Every servo we ship needs its type shown on the case, so please do a small label for it; we'll use 300,000 a year. It goes on the low roof of a black polyamide case. The flat there is 4.1 mm long and 7.8 mm wide. One end runs off into a rounded slope, the other stops at the foot of a raised tower, and the long sides have small rounded edges. The label mustn't climb onto any of these. Nothing mates with it from above. It gets handled with bare fingers and lives indoors, and it goes on last, after the servo has been tested.

The flat decides the size. At 3.9 × 7.4 mm the label, when centred, leaves 0.1 mm at each end and 0.2 mm at each side, so a carefully placed one stays off the slope and the tower's foot. The ends are the tight direction and want a placing jig. It may be out by only 0.05 mm, since a label cut 0.1 mm too long leaves no more than that at each end.

The corners have a radius of 0.5 mm, because square ones are the first to lift under a finger.

Self-adhesive PET film, 0.1 mm thick, takes print, doesn't tear or swell in damp air, and adds only about 3 mm³ of material. It is cut from a strip on a rotary press with an etched die, which suits a plain outline at this number and holds the length to about ±0.1 mm. A steel-rule die holds only about ±0.25 mm, and the flat is just 0.2 mm longer than the label. It needs no recess in the case.

CAD program (CadQuery, mm):

```python
"""Label."""

import cadquery as cq

label_l = 3.9
label_w = 7.4
label_t = 0.1
label_r = 0.5

result = (
    cq.Workplane("XY")
    .rect(label_l, label_w)
    .extrude(label_t)
    .edges("|Z")
    .fillet(label_r)
)
```
